Wires leave a slowly turning aluminium tube in the middle of a circuit board. Two things are needed there: a guide for the tube's end, and protection for the wires, which must not rub on a turning edge.

The board's top is the datum. The board is 1.6 mm thick, with a plain 20 mm hole. The tube comes from below, 17.6 mm outside and 16 mm inside, and ends 0.8 mm under the datum. Its outside is chamfered over the last 0.5 mm. Round the tube sits a magnetic ring, 34.5 mm across, whose top is 5.1 mm under the datum. It turns with the tube and mustn't be touched. Its sensor is soldered under the board, and comes within 10.3 mm of the tube's axis.

The tube turns at 30 rpm at most, up to a full turn either way from the middle. Side load is a few newtons, from the wires. No grease, since sensors are close by. Above the board, wires of up to 2.8 mm bend away to all sides. Yearly need: 3,000, three in each robot.

Dry running at 30 rpm under a few newtons suits acetal, which at so light a load slides on bare aluminium without grease. The shape is round throughout, so it is turned from bar.

The outside is 20.14 mm and presses into the board's 20 mm hole. Inside the board that closes the bore from 17.8 to about 17.66 mm, which leaves 0.03 mm a side round the tube. Below the board it widens again, to 0.1 mm a side at most. A flange of 22 mm, 0.8 mm thick, stops it on the board.

The bore follows the hole. Routed holes commonly vary by 0.1 mm either way, and one that is 0.06 mm too small would make the bush grip the tube. So the board's designer is asked to hold the hole to 20 mm +0.1/0. That is half the usual band, so it has to stand on the board's drawing. The smallest hole then leaves the 0.03 mm a side; the largest still leaves 0.04 mm of press, and 0.08 mm a side round the tube.

The board alone would guide the tube over 0.3 mm only, since the tube ends halfway up the hole and its last 0.5 mm is chamfered. The bush reaches 4.5 mm under the datum, and that still leaves 0.6 mm above the magnetic ring. Beside the sensor 0.23 mm is left, so the outside mustn't grow below the board.

A lip closes over the tube's end, 0.3 mm above it. Its 15.8 mm mouth is a little narrower than the tube's bore, so the wires touch the standing lip and not the turning edge. From there it flares to 18.8 mm, so that they bend over a slope.

CAD program (FreeCAD, mm):

```python
"""Arm tube bush."""

import math
import FreeCAD as App
import Part
from FreeCAD import Vector

LEAD_IN = 0.5
TUBE_STEP = 0.2
BUSH_FLANGE = 0.8
BUSH_LENGTH = 4.5
BUSH_LIP = 0.5
BUSH_FLARE = 1.5

shaft = 25
tube_r = math.floor(shaft / 2 - 3)


def turned(points):
    """Revolves a section of (r, z) points about the z axis."""
    wire = Part.makePolygon([Vector(r, 0, z) for r, z in points + points[:1]])
    return Part.Face(wire).revolve(Vector(0, 0, 0), Vector(0, 0, 1), 360)


def tube_bush_profile(tube_r):
    """From the top of the drive board. Inside the board, whose hole is to be held to +0.1/0, pressing closes the bore to between 0.03 and 0.08 a side round the tube. The flared lip keeps the wires off the tube's turning end."""
    inner, outer, mouth = tube_r - TUBE_STEP + 0.1, tube_r + 1.07, tube_r - 1.1
    return [(inner, -BUSH_LIP), (inner, 0.3 - BUSH_LENGTH), (inner + 0.3, -BUSH_LENGTH), (outer - 0.3, -BUSH_LENGTH), (outer, LEAD_IN - BUSH_LENGTH), (outer, 0),
            (tube_r + 2, 0), (tube_r + 2, BUSH_FLANGE), (mouth + BUSH_FLARE, BUSH_FLANGE), (mouth, 0.3 - BUSH_LIP), (mouth, -BUSH_LIP)]


points = tube_bush_profile(tube_r)

result = turned(points)
Part.show(result)
```
